- Job: close the window in a drone's motor housing and hold the two connector pairs behind it, so that they don't rattle on their leads.
- Datum: the housing's vertical axis at mid-height, x toward the window.
- Housing: 73 mm across and 64 mm high. The window is 48 mm wide and 42 mm high. M3 threads lie on the x axis at z ±26. Screw heads stand on the skin at 60 degrees to either side.
- Each mated pair measures 8.1 mm along x, 24 mm across and 15.6 mm high. Their centres are at x 23, z ±9.
- The pairs are mated outside the window, put into this part by hand, and go in with it. They must come out again without tools.
- Splashes must stay out. A sealed joint isn't needed: the electronics are varnished and the housing drains.
- The propellers' wash and vibration act on it throughout a flight.
- 150 are needed a year.

Shell and connector holders can be one piece if it is printed, so I choose PA12: tough enough for clips, and no mould to pay for.

The shell is 1.5 mm thick and lies on the housing's skin. It is 62 mm high and spans 105 degrees, which overlaps the window all round and stops short of the screw heads. Two 3.4 mm holes take the screws. There is no gasket.

Behind it, a central web parts the two pairs, and a rest keeps each at its depth. A hooked finger over each pair snaps shut: 8 mm wide, 1.5 mm thick and 17.7 mm long to the hook. A connector lifts the hook by 0.6 mm, a strain of 1.5 × 1.5 × 0.6 / 17.7² = 0.43%, so it can be opened many times. The play round a pair is 0.2 mm; endwise, only its leads hold it.

CAD program (OpenSCAD, mm):

```openscad
// Pod cover. Keeps splashes out and has no gasket: the controllers are varnished, and the pod drains.

$fn = 192;
eps = 0.01;

M3_CLEAR = 3.4;
POD_D = 73;
COVER_ARC = 105;
COVER_H = 62;
COVER_T = 1.5;
COVER_SCREW_Z = 26;
XT60_T = 8.1;
XT60_W = 15.6;
// a mated pair for each motor clips into the cover
XT60_X = 23;
XT60_Z = 9;
CRADLE_W = 8;
CRADLE_T = 1.5;
CRADLE_BARB = 0.8;
CRADLE_PLAY = 0.2;

back = XT60_X + XT60_T / 2;
front = XT60_X - XT60_T / 2 - CRADLE_PLAY;
top = XT60_Z + XT60_W / 2 + CRADLE_PLAY;
root = POD_D / 2 + 0.5;
web = XT60_Z - XT60_W / 2;

// A part of a ring about +x, centred on z = 0.
module wedge(arc, inner, outer, height) {
    rotate([0, 0, -arc / 2])
        rotate_extrude(angle = arc)
            translate([inner, -height / 2])
                square([outer - inner, height]);
}

// a seat and a hooked finger for each pair of plugs
module cradle() {
    polygon([
        [root, 0], [root, web],
        [back + CRADLE_T, web], [back + CRADLE_T, top - 2],
        [back, top - 2], [back, web],
        [front, web], [front, 0]
    ]);
    polygon([
        [root, top], [root, top + CRADLE_T],
        [front - 3, top + CRADLE_T], [front - 3, top + 0.5],
        [front - 0.5, top - CRADLE_BARB], [front, top - CRADLE_BARB],
        [front, top]
    ]);
}

module cover() {
    difference() {
        union() {
            wedge(COVER_ARC, POD_D / 2, POD_D / 2 + COVER_T, COVER_H);
            rotate([90, 0, 0])
                linear_extrude(CRADLE_W, center = true)
                    for (m = [0, 1])
                        mirror([0, m, 0])
                            cradle();
        }
        for (s = [-1, 1])
            translate([POD_D / 2 - 1, 0, s * COVER_SCREW_Z])
                rotate([0, 90, 0])
                    cylinder(d = M3_CLEAR, h = COVER_T + 1 + eps);
    }
}

cover();
```
